Four short columns stand between the two steel plates of a robot's base, round its battery; at 10 robots a year that makes 40.

- Datum: the column's own axis and the top of the lower plate.
- The lower plate is 3 mm thick. An M5 x 16 screw comes up through it on the axis.
- At height 117 lie a 3 mm strut end and then the 3 mm upper plate. An M5 x 20 screw comes down through both on the axis.
- The battery's side passes 13.5 mm from the axis.
- Worst load, with someone pushing on the robot's screen: 185 N along the axis, as push or pull, and 25 N across it.
- All four must be equally long, or the upper plate will rock.

A screw in each end and a plain length between them point to a bought profile. I use 20 x 20 mm aluminium with four slots: it reaches 10 mm from its axis, where the battery allows 13.5, and it already has a core bore for M5.

Each piece is sawn to 117 mm, all four against the same stop so that they match. Both ends are tapped 16 mm deep. The lower screw enters by 13 mm and the upper one by 14, so neither reaches the end of its thread.

In tension the screw is the weakest section: 185 N on the 14 mm² stress area of an M5 is 13 MPa. The square ends stand flat against the lower plate and the strut, and take the small load across. The aluminium stays bare, as it is hidden and dry.

CAD program (build123d, mm):

```python
"""Leg."""

import math
from build123d import *

STEEL_T = 3
PITCH = {2: 0.4, 3: 0.5, 4: 0.7, 5: 0.8, 6: 1}
DECK_Z = 254
WHEEL_D = 150
AXIS_DROP = 38  # from a plate's underside to the axle that hangs on it
CHASSIS_Z = WHEEL_D / 2 + AXIS_DROP
CHASSIS_TOP = CHASSIS_Z + STEEL_T
STRUT_T = 3
PROFILE, SLOT_W, SLOT_LIP, SLOT_DEEP, END_TAP = 20, 6.2, 1.8, 6, 16
DECK_SPACER = 15
FRAME_TOP = DECK_Z - DECK_SPACER
FRAME_Z = FRAME_TOP - STEEL_T
FOOT, HEAD = (Align.CENTER, Align.CENTER, Align.MIN), (Align.CENTER, Align.CENTER, Align.MAX)
ADD = Mode.ADD
CUT = Mode.SUBTRACT
QUARTERS = (0, 90, 180, 270)


def sin(angle):
    return math.sin(math.radians(angle))


def cos(angle):
    return math.cos(math.radians(angle))


def above(points, z):
    return [Pos(x, y, z) for x, y in points]


def below(points, z):
    return [Pos(x, y, z) * Rot(180, 0, 0) for x, y in points]


def rod(d, z0, z1, at=((0, 0),), mode=ADD):
    with Locations(*[(x, y, z0) for x, y in at]):
        Cylinder(d / 2, z1 - z0, align=FOOT, mode=mode)


def holes(d, places, depth, out=1):
    """Holes that run down the z of each place, from a little outside it."""
    with Locations(*[place * Pos(0, 0, out) for place in places]):
        Cylinder(d / 2, depth + out, align=HEAD, mode=CUT)


def outline(points, plane=Plane.XY):
    with BuildSketch(plane) as sketch:
        Polygon(*points, align=None)
    return sketch.sketch


def prism(points, plane, start, end, mode=ADD):
    extrude(outline(points, plane.offset(start)), amount=end - start, dir=plane.z_dir, mode=mode)


def profile_outline():
    """The 20 x 20 aluminium profile with four slots of 6."""
    a = PROFILE / 2
    half = [(a - SLOT_DEEP, 2.8), (a - 3.2, 5.6), (a - SLOT_LIP, 5.6), (a - SLOT_LIP, SLOT_W / 2), (a, SLOT_W / 2), (a, a - 0.8)]
    side = [(x, -y) for x, y in half[::-1]] + half
    return [(x * cos(turn) - y * sin(turn), x * sin(turn) + y * cos(turn)) for turn in QUARTERS for x, y in side]


length = FRAME_Z - STRUT_T - CHASSIS_TOP

with BuildPart() as bar:
    prism(profile_outline(), Plane.XY, 0, length)
    rod(5 - PITCH[5], 0, length, mode=CUT)
    holes(5, above([(0, 0)], length) + below([(0, 0)], 0), END_TAP)

result = bar.part
```
